We need 60 a year of the cover half of the left control surface on a small aircraft. It is glued onto a lower half that already holds the hinge parts, and continues the wing's top. From the root end, along the hinge axis, the surface is 260 mm long. The lower half's round bosses lie on the axis and stand half above the joint: 8 mm across for the first 17.5 mm, and 7 mm across for the last 7.5 mm. Its pegs, 2.4 mm across and 3 mm high, stand at 90 and 170 mm, 17 mm behind the axis. The wing's top is 13.5 mm above the joint at the root, 10 mm at 50 mm and about 8 mm from 110 mm on, and ends 38 to 41 mm behind the axis; the lower half ends 37 mm behind it. The cove ahead has a radius of 15.6 mm at the root and 11.7 mm from 90 mm on. The surface swings ±25° and carries up to 0.045 N m of air load in flight. If it jams, the stalled servo twists it with 0.27 N m. It lies far behind the balance point, so keep it light.

Closing the lower half makes a box, and the box is what resists twist, so this piece can be a bare shell. The box encloses at least 600 mm², so even 0.27 N m puts only 270 / (2 × 600 × 0.7) = 0.3 MPa of shear into its skin. Sintered PA12 allows 0.7 mm for the skin and 0.8 mm for the round nose, which keeps 0.6 mm from the cove at the root and 0.7 mm from 90 mm on. Ribs at 17, 90 and 170 mm give the glue a land across the width.

The bosses and pegs could hold the joint open. So the bosses' hollows are 0.2 mm larger all round, and the peg holes are 3 mm wide and 3.5 mm deep. The top reaches a little further aft than the lower half, so its rear strip has a floor of its own.

The part in CadQuery (millimetres):

```python
"""Left upper elevon.

Drawn in its place on the aircraft: x from the middle toward the left tip, y aft from the nose, z up from the joint.
The root end of the hinge axis lies at (200, 215, 0).
"""

import math
import cadquery as cq

CHORD = 252
SKIN_ROWS = [(0, 42), (30, 39.5), (56, 34.5), (87, 29), (140, 20.5), (200, 13.5), (250, 10), (310, 8), (380, 7.5), (450, 8.5), (505, 8.5)]  # x, height
TAIL_HUMP = [(0, 287), (15, 284.5), (30, 279.5), (45, 273.5), (57, 268.5), (70, 267), (86, 268.5)]  # x, y
TAIL_SWEEP = [TAIL_HUMP[-1], (115, 262.5), (170, 257), (250, 254), (350, 253.5), (448, 255)]
TAIL_TIP = [TAIL_SWEEP[-1], (464, CHORD), (505, CHORD)]
TUBE_END = 289
WALL = 0.7  # the thinnest that sintered nylon bears, since each gram aft costs trim weight
STOUT_WALL = 0.8  # belly, fairing, elevon noses and their coves
LEDGE = 2.5  # rims and seats
GLUE = 0.2  # on the diameter of bonded seats
SLIP = 0.6  # on the diameter of printed pegs and spigots
PEG_D, PEG_BOSS_D = 2.4, 5.2  # they only place the halves while the glue sets
PEG_H = 3
HINGE_Y = 215
ELEVON_ROOT, ELEVON_TIP = 200, 460
ELEVON_NOSE = [(ELEVON_ROOT, 15), (290, 11), (ELEVON_TIP, 11)]  # x, radius about the hinge
ELEVON_RIBS = (290, 370)
ELEVON_PEG_Y = 232
SHAFT_END = 216
SOCKET_D = 8
INSERT_DEPTH = 6
BOSS_D = {2: 6, 3: 8}  # round an insert of that thread
TALL = 60  # reaches past the thickest section


def both_sides(rows):
    return [(-row[0], *row[1:]) for row in rows[:0:-1]] + list(rows)


def thinned(rows, wall):
    """The rows of a profile, less a wall that is measured square to it."""
    near = [(rows[max(k - 1, 0)], rows[min(k + 1, len(rows) - 1)]) for k in range(len(rows))]
    return [(x, z - wall * math.hypot(1, (b[1] - a[1]) / (b[0] - a[0]))) for (x, z), (a, b) in zip(rows, near)]


def box(x0, x1, y0, y1, z0, z1):
    return cq.Workplane("XY", origin=(x0, y0, z0)).box(x1 - x0, y1 - y0, z1 - z0, centered=False)


def tail_plan(inset):
    """All that lies ahead of the skin's trailing edge."""
    rows = thinned(TAIL_HUMP + TAIL_SWEEP[1:] + TAIL_TIP[1:], inset)
    sweep, tip = rows[len(TAIL_HUMP) - 1:1 - len(TAIL_TIP)], rows[-len(TAIL_TIP):]
    return (
        cq.Workplane("XY")
        .spline(sweep)
        .lineTo(*tip[1])
        .lineTo(*tip[2])
        .lineTo(tip[2][0], -10)
        .lineTo(sweep[0][0], -10)
        .close()
    )


def upper_body(inset=0):
    rows = thinned(both_sides(SKIN_ROWS), inset)
    body = (
        cq.Workplane("XZ")
        .spline(rows)
        .lineTo(rows[-1][0], -inset)
        .lineTo(rows[0][0], -inset)
        .close()
        .extrude(-TUBE_END)
        .intersect(tail_plan(inset).extrude(TALL, both=True))
    )
    if inset:  # the floor of the overhang
        body = body.cut(box(0, 510, CHORD - LEDGE, TUBE_END, -TALL, inset))
    return body


def elevon_space(grow):
    """What the left elevon takes from the wing: its round nose and all behind the hinge."""
    ends = [ELEVON_ROOT - grow, ELEVON_NOSE[1][0], ELEVON_TIP + grow]
    nose = [(x, r + grow) for x, (_, r) in zip(ends, ELEVON_NOSE)]
    return (
        cq.Workplane("XZ", origin=(0, HINGE_Y, 0))
        .polyline([(ends[0], 0), (ends[-1], 0), *nose[::-1]])
        .close()
        .revolve(180, (0, 0), (1, 0))
        .union(box(ends[0], ends[-1], HINGE_Y, TUBE_END, -TALL, TALL))
    )


def elevon_bosses(grow=0):
    """For the torque shaft and the tip pin. They are whole in the lower half, so no glue line runs through a bore."""
    shaft = (
        cq.Workplane("YZ", origin=(ELEVON_ROOT, HINGE_Y, 0))
        .circle((SOCKET_D + grow) / 2)
        .extrude(SHAFT_END + 1.5 + grow - ELEVON_ROOT)
    )
    pin = (
        cq.Workplane("YZ", origin=(ELEVON_TIP, HINGE_Y, 0))
        .circle((BOSS_D[2] + 1 + grow) / 2)
        .extrude(-(INSERT_DEPTH + 1.5 + grow))
    )
    return shaft.union(pin)


def pilot(d, depth):
    """A bore up from z = 0 with a lead-in, to subtract."""
    return (
        cq.Workplane("XZ")
        .polyline([(0, 0), (d / 2 + 0.3, 0), (d / 2, 0.3), (d / 2, depth), (0, depth)])
        .close()
        .revolve(360, (0, 0), (0, 1))
    )


def elevon_half(body):
    # Ribs and peg bosses of the left elevon
    ribs = (
        cq.Workplane("XY")
        .pushPoints([(x, HINGE_Y) for x in (SHAFT_END + 1, *ELEVON_RIBS)])
        .rect(WALL, 2 * TALL)
        .extrude(TALL, both=True)
    )
    peg_bosses = (
        cq.Workplane("XY")
        .pushPoints([(x, ELEVON_PEG_Y) for x in ELEVON_RIBS])
        .circle(PEG_BOSS_D / 2)
        .extrude(TALL, both=True)
    )
    room = body(WALL).intersect(elevon_space(-STOUT_WALL)).cut(ribs).cut(peg_bosses)
    return body().intersect(elevon_space(0)).cut(room)


def make_left_upper_elevon():
    half = elevon_half(upper_body).cut(elevon_bosses(2 * GLUE))
    for x in ELEVON_RIBS:
        half = half.cut(pilot(PEG_D + SLIP, PEG_H + 0.5).translate((x, ELEVON_PEG_Y, 0)))
    return half


result = make_left_upper_elevon()
```
